A toy mouse for cats needs 600,000 black bead eyes a year, two for each mouse. Each sits on a curved ABS body wall 1 mm thick, in a slot 1.6 mm wide and about 3 mm long, and comes out through a 4.6 mm hole in 1 mm thick fur; the back of the wall is open to a tool before the body is closed. Claws and teeth will rake over it, so it must not come loose, though no pull force has been set.

Because the inside of the wall can be reached, the eye carries its own rivet: a 1.5 mm stem that is heat staked behind the wall to a head 2.5 mm across and 0.45 mm high. That spans the slot's 1.6 mm width and needs neither glue nor a second part. Black ABS stakes easily and takes its shine from a polished cavity.

The bead is a dome 4.56 mm across and 2.58 mm high, so it stands about 1.6 mm out of the fur and offers a claw little to hook. Its widest line lies 0.3 mm above the wall. The parting line and gate go there, where the fur covers them.

The staked head is the weak spot. A 20 N pull would give 11 MPa of tension in the stem's 1.77 mm². It would also shear the head around the stem, over at most π × 1.5 × 0.45 = 2.12 mm², at 9.4 MPa or more, and ABS bears only about 0.6 times as much in shear as in tension. The slot, about 3 mm long, runs out past the 2.5 mm head, which has no wall behind it there. The staked head should be pull-tested on samples.

CAD program (FreeCAD, mm):

```python
"""Eye."""

import math
import FreeCAD as App
import Part
from FreeCAD import Vector

WALL = 1.0
LEAD_IN = 0.3
STAKE_H = 0.45
EYE_D, EYE_SKIRT = 4.6, 0.3
EYE_STEM = 1.5


def rod(at, d, z0, z1):
    """A plain round seat or pin along z."""
    return Part.makeCylinder(d / 2, abs(z1 - z0), Vector(at[0], at[1], min(z0, z1)))


def stud(at, foot, grip, staked, d, head):
    """A stud through a part of thickness grip (negative: downward), as staked, or as moulded with its lead-in."""
    way = math.copysign(1, grip)
    end = foot + grip + way * STAKE_H * (1 if staked else (head / d) ** 2)
    stem = rod(at, d, foot, end)
    if staked:
        tip = rod(at, head, foot + grip, end)
    else:
        tip = Part.makeCone(d / 2, d / 2 - LEAD_IN, LEAD_IN, Vector(at[0], at[1], end), Vector(0, 0, way))
    return stem.fuse(tip)


staked = True

radius = EYE_D / 2 - 0.02
low = -math.degrees(math.asin(EYE_SKIRT / radius))
eye = Part.makeSphere(radius, Vector(0, 0, EYE_SKIRT), Vector(0, 0, 1), low, 90, 360)
eye = eye.fuse(stud((0, 0), 0, -WALL - 0.06, staked, EYE_STEM, EYE_STEM + 1)).removeSplitter()

result = eye
Part.show(result)
```
